A small hinge on a riding spur lets the strap's button swing in and out. This part is its axle.

Measured from the middle of the hinge:
- a barrel 13.4 mm long, bored 2.9 mm, swings in the middle and must stay free;
- fixed knuckles reach from 7 to 13 mm on both sides, bored 2.6 mm;
- each knuckle's outer end has a 90° countersink, 3.6 mm across.

The strap can load one end of the barrel with 150 N across the axis. The pin must not work loose or leave a sharp end, yet a repairer must be able to take it out with a drill and a punch. The hinge gets wet and muddy, and is oiled. Each spur has two, so 6,000 are needed a year.

With countersunk ends on both sides, a plain length of wire riveted over does the job without a thread that could loosen. I take 2.5 mm cold-heading steel, C10C, because it is soft enough to peen with light blows. It is sawn to length, tumbled and browned before fitting.

The wire slides into the 2.6 mm knuckles with 0.1 mm to spare. Peening swells it there until it grips, and fills the countersinks. Each end finishes as a smooth dome 3.6 mm across and 0.5 mm high. Between the knuckles it stays 2.5 mm; even if it swelled to 2.6 mm there, the barrel would keep 0.3 mm of play.

The 150 N load gives 150/4.9 = 31 MPa in shear. Drilling off one head lets the pin be punched out.

The model, in OpenSCAD:

```openscad
// Hinge pin. Soft wire, peened at both ends until it fills the knuckles and their countersinks; its axis is x.

$fn = 96;

HINGE_L = 26;
KNUCKLE_L = 6;
WIRE_D = 2.5;
KNUCKLE_HOLE = 2.6;
PEEN_D = 3.6; // countersink and peened dome at both ends of the pin
PEEN_H = 0.5;
PEEN_R = (pow(PEEN_D / 2, 2) + pow(PEEN_H, 2)) / (2 * PEEN_H); // radius of the dome
GAP_L = HINGE_L - 2 * KNUCKLE_L;

end = HINGE_L / 2;
hole = KNUCKLE_HOLE / 2;

dome_angle = asin(PEEN_D / 2 / PEEN_R); // from the axis to the rim of the dome
dome_steps = 12;

// Dome on the +z end, from its pole to its rim, as [radius, z]
dome = [
    for (i = [0 : dome_steps])
        let (a = dome_angle * i / dome_steps)
        [PEEN_R * sin(a), end + PEEN_H - PEEN_R * (1 - cos(a))]
];

module pin() {
    rotate([0, 90, 0])
        rotate_extrude()
            polygon(concat(
                [for (p = dome) [p[0], -p[1]]],
                [
                    [hole, -end + PEEN_D / 2 - hole],
                    [hole, -GAP_L / 2],
                    [WIRE_D / 2, -GAP_L / 2],
                    [WIRE_D / 2, GAP_L / 2],
                    [hole, GAP_L / 2],
                    [hole, end - PEEN_D / 2 + hole]
                ],
                [for (i = [dome_steps : -1 : 0]) dome[i]]
            ));
}

pin();
```
